- A crane's radio console needs a parking place on the side of the column, where the operator can lift it off with one hand.
- The column's face is upright and has two M8 threads, 70 mm apart on a level line. The rear one is the datum.
- The console is 265 mm long, 110 mm wide and weighs 1.5 kg. It has a flat base with a 150 N magnet foot.
- It lies parallel to the column, base 43 mm above the threads, near side 37 mm out from the face, centre of mass about 5 mm behind the datum.
- It must stay put while the machine drives over rough ground and stands on side slopes.
- Outdoors, rain and site dirt. 150 a year.

The magnet needs steel under it, so aluminium is out. A single strip of 3 mm DC01, laser-cut and bent twice, makes the whole holder: a flange on the column, a level shelf and an upturned lip.

The shelf is 110 mm long and reaches 20 mm past each screw. That puts the console's centre of mass over it, about 15 mm from the rear edge; the magnet holds the overhanging end down. The lip rises 16 mm and stops the console sliding outward. It stands 5 mm off the console's side, so the 4 mm bend radius doesn't lift the base.

At 15 N and 92 mm from the column, the shelf's root bears 1.4 Nm / 169 mm3 = 8 MPa, which leaves plenty for jolts. Two 9 mm holes take the M8 screws below the shelf, where a key reaches them. Black paint keeps off rust.

The part in build123d (millimetres):

```python
"""Console holder, drawn where it stands on the machine: x runs to the rear, -y out from the column, and z up.

The datum, the rear thread at the column's face, is at (1205, -57.53, 790).
"""

from math import radians, sin, tan
from build123d import *

T2 = 1.9
T3 = 3.04
T6 = 6.35
T10 = 9.53
BEND_R = {T2: 2, T3: 4, T6: 10}
CLEAR = {3: 3.4, 5: 5.5, 6: 6.6, 8: 9, 10: 11, 12: 13.5, 16: 17.5}
COLUMN_Y = 48
COLUMN_OUT = COLUMN_Y + T10
CONSOLE_AT, CONSOLE_W, HOLDER_SCREW_X, HOLDER_SCREW_Z = (1210, -150, 833), 110, (1135, 1205), 790
Y = Vector(0, 1, 0)
Z = Vector(0, 0, 1)
CUT = Mode.SUBTRACT
END = Plane.YZ


def closed(corners):
    """A face from corners, each given as the start, middle and end of its arc."""
    edges = []
    for (a, m, b), (following, _, _) in zip(corners, corners[1:] + corners[:1]):
        if (a - b).length > 1e-6:
            edges.append(Edge.make_three_point_arc(a, m, b))
        if (b - following).length > 1e-6:
            edges.append(Edge.make_line(b, following))
    face = Face(Wire(edges))
    return face if face.normal_at().Z > 0 else -face


def outline(points):
    """A polygon through (x, y), rounded where a point is (x, y, radius)."""
    corners = []
    for before, here, after in zip(points[-1:] + points[:-1], points, points[1:] + points[:1]):
        p, r = Vector(*here[:2]), sum(here[2:])
        u, v = (Vector(*before[:2]) - p).normalized(), (Vector(*after[:2]) - p).normalized()
        half = radians(u.get_angle(v)) / 2
        corners.append((p + u * (r / tan(half)), p + (u + v).normalized() * (r / sin(half) - r), p + v * (r / tan(half))) if r else (p, p, p))
    return closed(corners)


def circles(d, points=((0, 0),)):
    return [Face(Wire.make_circle(d / 2)).moved(Pos(*p)) for p in points]


def bent(path, t):
    """The section of a sheet whose one face follows path; the metal lies to the right of it."""
    ways = [(Vector(*b) - Vector(*a)).normalized() for a, b in zip(path, path[1:])]
    face, back = [], []
    for p, come, go in zip(path, ways[:1] + ways, ways + ways[-1:]):
        q = Vector(*p) + (come + go).cross(Z) * (t / (1 + come.dot(go)))
        turn, r = come.cross(go).Z, BEND_R[t]
        radii = (0, 0) if abs(turn) < 1e-9 else (r, r + t) if turn > 0 else (r + t, r)
        face.append((*p, radii[0]))
        back.append((q.X, q.Y, radii[1]))
    return outline(face + back[::-1])


def seat(point, way):
    """A place whose z axis points along way: where a screw's head bears, or a hole begins."""
    return Plane(origin=point, z_dir=way).location


def seats_y(points, y, way):
    return [seat((x, y, z), Y * way) for x, z in points]


def boss(d, length, *seats, mode=Mode.ADD):
    """A round pad that stands on each seat."""
    extrude([circles(d)[0].moved(s) for s in seats], length, mode=mode)


def drill(d, depth, seats):
    boss(d, -depth, *seats, mode=CUT)


HOLDER_SCREWS = [(x, HOLDER_SCREW_Z) for x in HOLDER_SCREW_X]

(front, rear), (_, y, z) = HOLDER_SCREW_X, CONSOLE_AT
lip = y - CONSOLE_W / 2 - BEND_R[T3] - 1
with BuildPart() as part:
    extrude(END.offset(front - 20) * bent([(lip, z + 16), (lip, z), (-COLUMN_OUT, z), (-COLUMN_OUT, HOLDER_SCREW_Z - 16)], T3), rear - front + 40)
    drill(CLEAR[8], T3, seats_y(HOLDER_SCREWS, -COLUMN_OUT, 1))

result = part.part
```
